- Deck of a stand that turns pipes of up to 1000 kg for welding. It joins everything to the floor.
- Datum: centre of the stand, midway between two upright plates; x across, y to the rear.
- Uprights: 10 mm thick, middles at y ±40, each with two tabs 40 wide and 6 deep at x ±150. They bring down 9.8 kN.
- Floor runners beneath: 50 wide, 10 high, centred at x ±225, from y −110 to 250. Anchor holes of 10 mm at y −85 and 225.
- Front support: two M6 screws at (±25, −93); 2.3 kN down.
- Drive jacks: M12 studs at (±80, 125), screwed in and jammed from below; up to 1.6 kN each.
- Socket box: M5 at (−160, 162) and (−160, 238). Cable clips: M5 at (0, 212) and (150, 212).
- Space on the bench: 700 × 400 mm.
- Indoors, grinding dust. 300 a year.

Everything stands on this plate, so it is one flat piece of 8 mm S235, laser cut to 500 × 360 mm. That covers both runners to their outer edges. No bends are needed, and a change of outline costs only a new cutting file.

Four slots of 40.25 × 10.25 mm take the uprights' tabs with 0.25 mm of play, so the uprights find their places without a welding fixture. The tabs are 6 deep in 8 mm of plate and stay clear of the underside.

The thickness also serves the threads. An M12 stud gets 8/1.75 = 4.6 turns, and its jam nut below locks it. M6 and M5 screws get seven turns or more.

The four 10 mm anchor holes and the slots are cut by laser. The tapped holes are drilled in a jig after welding, because weld shrinkage would otherwise move the jacks and the front support out of line with the uprights.

CAD program (build123d, mm):

```python
"""Base plate."""

from build123d import *

BASE_W, BASE_T, BASE_FRONT = 500, 8, -110
BASE_D = 360
RUNNER_W = 50
ANCHOR_D = 10
CORNER_R = 2
BASE_Y = BASE_FRONT + BASE_D / 2
RUNNER_X = (BASE_W - RUNNER_W) / 2
ANCHOR_PITCH = BASE_D - RUNNER_W
ANCHORS = [(i * RUNNER_X, BASE_Y + j * ANCHOR_PITCH / 2) for i in (-1, 1) for j in (-1, 1)]
UPRIGHT_T, UPRIGHT_GAP = 10, 70
TAB_X = 150
TAB_W = 40
TAB_PLAY = 0.25
FOOT_SCREW, FOOT_SCREW_X, FOOT_SCREW_Y = (6, 14), 25, -93
FOOT_HOLES = [(side * FOOT_SCREW_X, FOOT_SCREW_Y) for side in (-1, 1)]
DRIVE_Y = 125
JACK_X = 80
JACK_BOLT = (12, 90)
BOX_X = -160
LEAD_Y = 200
BOX_SCREW_Y = 38
SMALL_SCREW = (5, 10)
CLIP_XS = (0, 150)
CLIP_REACH = 12
BASE_THREADS = [
    *((FOOT_SCREW[0], x, y) for x, y in FOOT_HOLES),
    *((JACK_BOLT[0], side * JACK_X, DRIVE_Y) for side in (-1, 1)),
    *((SMALL_SCREW[0], BOX_X, LEAD_Y + side * BOX_SCREW_Y) for side in (-1, 1)),
    *((SMALL_SCREW[0], x, LEAD_Y + CLIP_REACH) for x in CLIP_XS),
]

with BuildPart() as plate:
    with BuildSketch():
        with Locations((0, BASE_Y)):
            RectangleRounded(BASE_W, BASE_D, CORNER_R)
        with GridLocations(2 * TAB_X, UPRIGHT_GAP + UPRIGHT_T, 2, 2):
            Rectangle(TAB_W + TAB_PLAY, UPRIGHT_T + TAB_PLAY, mode=Mode.SUBTRACT)
    extrude(amount=BASE_T)
    with Locations(*ANCHORS):
        Hole(ANCHOR_D / 2)
    for thread, x, y in BASE_THREADS:
        with Locations((x, y)):
            Hole(thread / 2)

result = plate.part
```
